- Turns with a robot's roll axis (z, forward) and carries the bend axis (x), which crosses it at point O.
- Rear, roll axis: a 35 mm spigot with a 56 mm flange comes from the front; eight M4 screws on a 45 mm circle pass into the roll bearing. The part seats on a ring at z = −77. The forearm there is 116 mm across.
- Side, bend axis: a bearing 95 mm outside, seated at x = 42, with eight M4 screws on an 83 mm circle. Rotating parts begin at x = 46.
- Inside: two mitre gears, 63 mm across the tips, with their apex at O. They run in grease and are fitted and shimmed in place. One has a set screw at z = −41, facing the bend bearing.
- Peak torque 41 N m about z.
- Gathers coating powder and meets thinners. 150 a year.

Two bearing seats must be square to each other and meet at O, or the mitre gears won't run quietly. The housing is milled from a 6061 block in two halves of its outline, then bored from three sides.

The rear barrel is 116 mm across, flush with the forearm. Inside, bores of 68 and 67 mm clear the gears by at least 2 mm. The thick walls that remain hold the bend bearing's M4 threads on their 83 mm circle. A 16 mm rear wall is clamped between the spigot's flange and the ring. Eight M4 screws at about 6 kN hold 8 × 6 × 0.15 × 22.5 mm = 160 N m, four times the peak.

The side is flat at x = 45, 1 mm short of the rotating parts. The outer front corner is cut off at 45°, 13 mm from O. The spigot, screws and gear go in through that opening, and a cap with four M3 screws closes it. An 8 mm hole reaches the set screw, and the bearing later covers it.

CAD program (CadQuery, mm):

```python
"""Wrist housing."""

from math import cos, radians, sin

import cadquery as cq

FOREARM_LENGTH = 1088
LEAD_IN = 0.5
PITCH = {3: 0.5, 4: 0.7, 5: 0.8, 6: 1, 8: 1.25, 10: 1.5, 12: 1.75, 16: 1.5, 20: 1.5, 25: 1.5, 32: 1.5}
CLEARANCE = {3: 3.4, 4: 4.5, 5: 5.5, 6: 6.6, 8: 9, 10: 11, 12: 13.5, 20: 22}


def polar(r, angle):
    return r * cos(radians(angle)), r * sin(radians(angle))


def circle_of(d, count):
    return [polar(d / 2, (k + 0.5) * 360 / count) for k in range(count)]


def corners(x, y):
    return [(i * x, j * y) for i, j in ((1, 1), (-1, 1), (-1, -1), (1, -1))]


def drill(part, workplane, points, d, depth):
    """Cuts a pattern of like holes that go down from a plane."""
    return part.copyWorkplane(workplane).pushPoints(points).hole(d, depth)


def tapped(part, workplane, points, m, depth):
    part = drill(part, workplane, points, m, depth)
    return drill(part, workplane, points, m - PITCH[m], depth + 2 * PITCH[m])


def witness_mark(part, workplane, at=(0, 0)):
    """One of two drill spots that face each other across a wrist joint at its zero"""
    return drill(part, workplane, [at], 2, 0.6)


# RU66, on both the roll and the bend axis
BEARING_BORE, BEARING_OUTER, BEARING_WIDTH = 35, 95, 15
BEARING_INNER_CIRCLE, BEARING_OUTER_CIRCLE, BEARING_SCREWS = 45, 83, 8
CARRIER_T = 11
TRACK_T = CARRIER_T + 1
ROLL_SEAT = 984
WRIST_BACK = ROLL_SEAT + BEARING_WIDTH
WRIST_R = 58
WRIST_FLAT = 45
MITRE = 13
BLEND = 10
BEND_SEAT = 42
KNUCKLE_R = 52
BIG_BEVEL_BACK = 52

BEND_AXIS = cq.Plane((0, 0, 0), (0, 0, -1), (1, 0, 0))
WRIST_REAR = WRIST_BACK + TRACK_T - FOREARM_LENGTH
MITRE_FACE = cq.Plane(cq.Vector(-1, 0, 1).normalized() * MITRE, (1, 0, 1), (-1, 0, 1))
MITRE_SCREWS = corners(17, 44)
ROLL_SCREWS = circle_of(BEARING_INNER_CIRCLE, BEARING_SCREWS)
ROLL_RACE_SCREWS = circle_of(BEARING_OUTER_CIRCLE, BEARING_SCREWS)
WRIST_REAR_WALL, WRIST_MOUTH, WRIST_FLAT_END = 16, 68, 68
BEVEL_KEY = BIG_BEVEL_BACK - 11


def wrist_outer():
    # two round solids, blended where they meet; the trunk's seam is kept away from the blend
    trunk = cq.Workplane(cq.Plane((0, 0, WRIST_REAR), (-1, 0, 0), (0, 0, 1))).circle(WRIST_R).extrude(110 - WRIST_REAR)
    limb = cq.Workplane(BEND_AXIS).circle(WRIST_R - 2).extrude(90)
    outer = trunk.union(limb).edges("not (%CIRCLE or %LINE)").fillet(BLEND)

    beyond_mitre = cq.Workplane(MITRE_FACE).rect(500, 500).extrude(250)
    knuckle = cq.Workplane(BEND_AXIS).circle(WRIST_R + 0.5).extrude(150, both=True)
    beyond_knuckle = cq.Workplane("XY").circle(150).extrude(120).cut(knuckle)
    return outer.cut(beyond_mitre).cut(beyond_knuckle)


bend_seat = cq.Workplane(BEND_AXIS).workplane(offset=BEND_SEAT)
bend_flat = cq.Workplane(BEND_AXIS).workplane(offset=WRIST_FLAT)
rear = cq.Workplane(cq.Plane((0, 0, WRIST_REAR), (1, 0, 0), (0, 0, -1)))
rear_wall = cq.Workplane("XY", origin=(0, 0, WRIST_REAR + WRIST_REAR_WALL))

part = (
    wrist_outer()
    .cut(bend_flat.center(WRIST_FLAT_END - 100, 0).rect(200, 200).extrude(60))
    .cut(rear_wall.circle(WRIST_MOUTH / 2).extrude(WRIST_R + 2 - WRIST_REAR - WRIST_REAR_WALL))
    .cut(cq.Workplane(BEND_AXIS).circle((WRIST_MOUTH - 1) / 2).extrude(WRIST_FLAT))
)

# bearing seats, each with a lead-in at its mouth
part = (
    part.cut(bend_seat.circle(BEARING_OUTER / 2).extrude(WRIST_FLAT - BEND_SEAT))
    .edges(cq.selectors.NearestToPointSelector((WRIST_FLAT, 0, 0)))
    .chamfer(LEAD_IN)
)
part = (
    part.cut(rear.circle(BEARING_BORE / 2).extrude(-WRIST_REAR_WALL))
    .faces("<Z")
    .edges(cq.selectors.RadiusNthSelector(0))
    .chamfer(LEAD_IN)
)

part = tapped(part, bend_seat, ROLL_RACE_SCREWS, 4, 8)
part = tapped(part, cq.Workplane(MITRE_FACE), MITRE_SCREWS, 3, 6)
part = drill(part, rear, ROLL_SCREWS, CLEARANCE[4], WRIST_REAR_WALL)
# to the set screw of the mitre gear on the roll axis; the bend bearing shuts it
part = drill(part, bend_seat, [(BEVEL_KEY, 0)], 8, BEND_SEAT - WRIST_MOUTH / 2 + 1)

part = witness_mark(part, cq.Workplane(cq.Plane((0, -WRIST_R, WRIST_REAR + 3), (0, 0, 1), (0, -1, 0))))
part = witness_mark(part, bend_flat, (KNUCKLE_R + 3, 0))

result = part
```
